Please draw the finger lever that throws a rotary table's worm in and out of mesh. It stands radially in a steel collar, 52 mm across, which has an M6 hole 12 mm deep; the hole opens onto a nose that the lever must not touch. The lever swings 60° with the collar. A dial 74 mm across turns beside it, its face 5 mm from the lever's axis, and at the bottom of the swing the machine table is close, so stay within 29 mm of the collar's rim. Users will push hard when the worm sticks: allow 150 N at the tip. Hands, chips and cutting oil touch it all day. 1,500 a year.

The weak point is where the thread meets the shank. With 150 N at the tip of a 28 mm lever, the moment at the neck is 150 x 29.5 = 4.4 Nm, and on a 4.5 mm neck that is about 490 MPa. Free-cutting steel would bend, so I use 42CrMo4 in the quenched and tempered condition, turned from bar.

A sharp thread runout there would crack first. The neck is therefore a groove 3 mm wide with 1 mm round corners.

The shank is 9 mm across, which leaves 0.5 mm to the dial. The M6 stud is 9 mm long and ends 3 mm short of the nose. The outer end has a 1 mm chamfer for the finger, and satin chrome keeps off rust.

The part in build123d (millimetres):

```python
"""Switch lever."""

from build123d import *

PITCH = {4: 0.7, 5: 0.8, 6: 1, 8: 1.25, 10: 1.5, 15: 1, 30: 1.5}
UNDERCUT = 3
UNDERCUT_R = 1
PEG_D, PEG_L, PEG_STUD = 9, 28, 9
CUT = Mode.SUBTRACT


def step(d, z0, z1, c0=0, c1=0):
    """One diameter of a turned outline, with its chamfers (negative in a bore)."""
    return [(d - 2 * c0, z0)] * bool(c0) + [(d, z0 + abs(c0)), (d, z1 - abs(c1))] + [(d - 2 * c1, z1)] * bool(c1)


def turned(outside, inside=None, mode=Mode.ADD):
    """Revolves what lies between two outlines of (diameter, z), both with z rising."""
    inside = inside or [(0, outside[0][1]), (0, outside[-1][1])]
    with BuildSketch(Plane.XZ) as section:
        Polygon([(d / 2, z) for d, z in outside + inside[::-1]], align=None)
    revolve(section.sketch, Axis.Z, mode=mode)


def relief(m):
    """Diameter and width of the groove that a thread ends in."""
    return m - 1.5 * PITCH[m], 2 * PITCH[m]


def undercut(floor, z):
    """Cuts a groove with round corners, centred on z."""
    with BuildSketch(Plane.XZ) as section:
        with Locations((floor / 2 + 2 * UNDERCUT_R, z)):
            RectangleRounded(4 * UNDERCUT_R, UNDERCUT, UNDERCUT_R)
    revolve(section.sketch, Axis.Z, mode=CUT)


def lever_neck(m):
    """A lever bends most at its thread's relief, so that is an undercut."""
    return relief(m)[0], -UNDERCUT / 2


PEG = step(6, -PEG_STUD, 0, 0.8) + step(PEG_D, 0, PEG_L, 0, 1)

with BuildPart() as lever:
    turned(PEG)
    undercut(*lever_neck(6))

result = lever.part
```
